A hoist rope crosses a carrier's deck level and turns down over a 550 mm sheave beside the rear cross beam. Two plates hold the sheave's pin; design one. Origin: the pin's axis, y toward the beam, z up.

- Pin: 60 mm. The rope runs at a radius of 260 mm, with 74 kN in it.
- Cross beam: a hollow section with 16 mm walls and 32 mm outside corners. Its near face is at y = 287, its underside at z = -400 and its top at z = 200.
- Deck: the top of its floor is at z = -395. The floor is open from y = 122 to the beam, for the rope and the plates, and a joist lies under it in front of the opening.
- The plates also form the side walls of the sheave's guard, which must cover it from the front edge to the beam.
- A lid lies on top, held to this plate by M6 screws at y = ±240.

160 a year, in salty air.

The rope turns through a right angle, so the pin carries 74 × √2 = 105 kN, half of it on each plate. Part of that pulls straight away from the beam. A plate welded only to the beam's 16 mm side wall would flex it. This one runs past the top and the underside and laps 200 mm onto both, so that the pull goes into them as shear along the welds.

It is 19 mm S355, cut from plate. The notch for the beam is drawn 600.2 mm high, and its inner corners have 31 mm radii to follow the section's. A rolled section of this height may be over 3 mm off, so the beam is measured first, and the notch is cut to its height and dressed until it slips over with 0.2 mm of play.

Around the sheave the plate is 300 mm from the pin to the front and top, which covers the 275 mm rim. The pin's hole is 60.2 mm. Two M6 holes, tapped 16 mm deep into the top edge, take the lid's screws without lugs.

The part in build123d (millimetres):

```python
"""Deflector cheek."""

import functools
import math
from build123d import *

T19 = 19.05
WELD_PLAY = 0.2  # of a hole round what is welded into it; for a rolled section the hole is dressed to the measured length of stock
LEG_Y = 2865
LEG_D = 300
LEG_TOP = 9200
CROSS_LOW = 8600
ROPE_D = 22
SHEAVE_R = 260
SHEAVE_YAW = 40
SHEAVE_X = {"front": 1300, "rear": 1130}
SHEAVE_GAP = 61
BIG_PIN = 60
FALL_X, FALL_Y = SHEAVE_R * math.cos(math.radians(SHEAVE_YAW)), SHEAVE_R * math.sin(math.radians(SHEAVE_YAW))
DRUM_D = 457
GROOVE_FLOOR = 6
DRUM_R = (DRUM_D + ROPE_D) / 2 + GROOVE_FLOOR
DRUM_Z = 9505
DEFLECTOR = (SHEAVE_X["rear"] - FALL_X, LEG_Y - FALL_Y - SHEAVE_R - 10, DRUM_Z - DRUM_R - SHEAVE_R)
CHEEK_HALF = 300
CHEEK_LAP = 200
COVER_BOLTS = [(s * (SHEAVE_GAP + T19) / 2, y) for s in (-1, 1) for y in (-240, 240)]
S355 = "structural steel S355"
WHITE = "#e4e5e8 paint"
CUT = Mode.SUBTRACT
PIECES = {}


def piece(entry, note=""):
    """Enters the piece in the parts list under its function's name."""

    def enter(make):
        make = functools.cache(make)
        make.title = " ".join(w.capitalize() if w[1:2].isdigit() else w for w in make.__name__[5:].capitalize().split("_")) + note
        PIECES[make.title] = entry if "bought" in entry else {"folder": make.__name__[5:], **entry}
        return make

    return enter


def made(finish, material=S355):
    return piece({"material": material, "finish": finish})


def sin(angle):
    return math.sin(math.radians(angle))


def cos(angle):
    return math.cos(math.radians(angle))


def outline(*corners, mode=Mode.ADD):
    """Sketch feature: a closed outline through corners (x, y) or (x, y, radius)."""
    points, runs = [Vector(c[0], c[1]) for c in corners], []
    for k, corner in enumerate(corners):
        here = points[k]
        back, on = (points[k - 1] - here).normalized(), (points[(k + 1) % len(points)] - here).normalized()
        radius, half = corner[2] if len(corner) > 2 else 0, back.get_angle(on) / 2
        reach = radius * cos(half) / sin(half)
        runs.append([here + back * reach, here + (back + on).normalized() * (radius / sin(half) - radius), here + on * reach] if radius else [here])
    edges = []
    for before, run in zip(runs[-1:] + runs, runs):
        if (run[0] - before[-1]).length > 1e-5:
            edges.append(Edge.make_line(before[-1], run[0]))
        if len(run) > 1:
            edges.append(Edge.make_three_point_arc(*run))
    add(Face(Wire(edges)), mode=mode)


def holes(d, *points):
    with Locations(*(points or [(0, 0)])):
        Circle(d / 2, mode=CUT)


def boss(d, x, y, z, mode=Mode.ADD):
    """Solid feature: a cylinder along the axis whose coordinate is given as (from, to)."""
    start, end = (Vector(*(v[k] if isinstance(v, tuple) else v for v in (x, y, z))) for k in (0, 1))
    add(Solid.make_cylinder(d / 2, (end - start).length, Plane(start, z_dir=end - start)), mode=mode)


def bore(d, x, y, z):
    boss(d, x, y, z, CUT)


@made(WHITE)
def make_deflector_cheek():
    wall, (low, top), half = LEG_Y - LEG_D / 2 - DEFLECTOR[1], (z - DEFLECTOR[2] for z in (CROSS_LOW - WELD_PLAY, LEG_TOP)), CHEEK_HALF
    tip = wall + CHEEK_LAP
    with BuildPart() as cheek:
        with BuildSketch(Plane.YZ):
            outline((-half, -half), (wall - 155, -half, 60), (wall - 95, low - 90, 60), (wall, low - 90, 100), (tip, low - 15), (tip, low), (wall, low, 31), (wall, top, 31), (tip, top), (tip, top + 15), (wall, half), (-half, half))
            holes(BIG_PIN + 0.2)
        extrude(amount=T19 / 2, both=True)
        for _, y in COVER_BOLTS[:2]:
            bore(6, 0, y, (half - 16, half))
    return cheek.part


result = make_deflector_cheek()
```
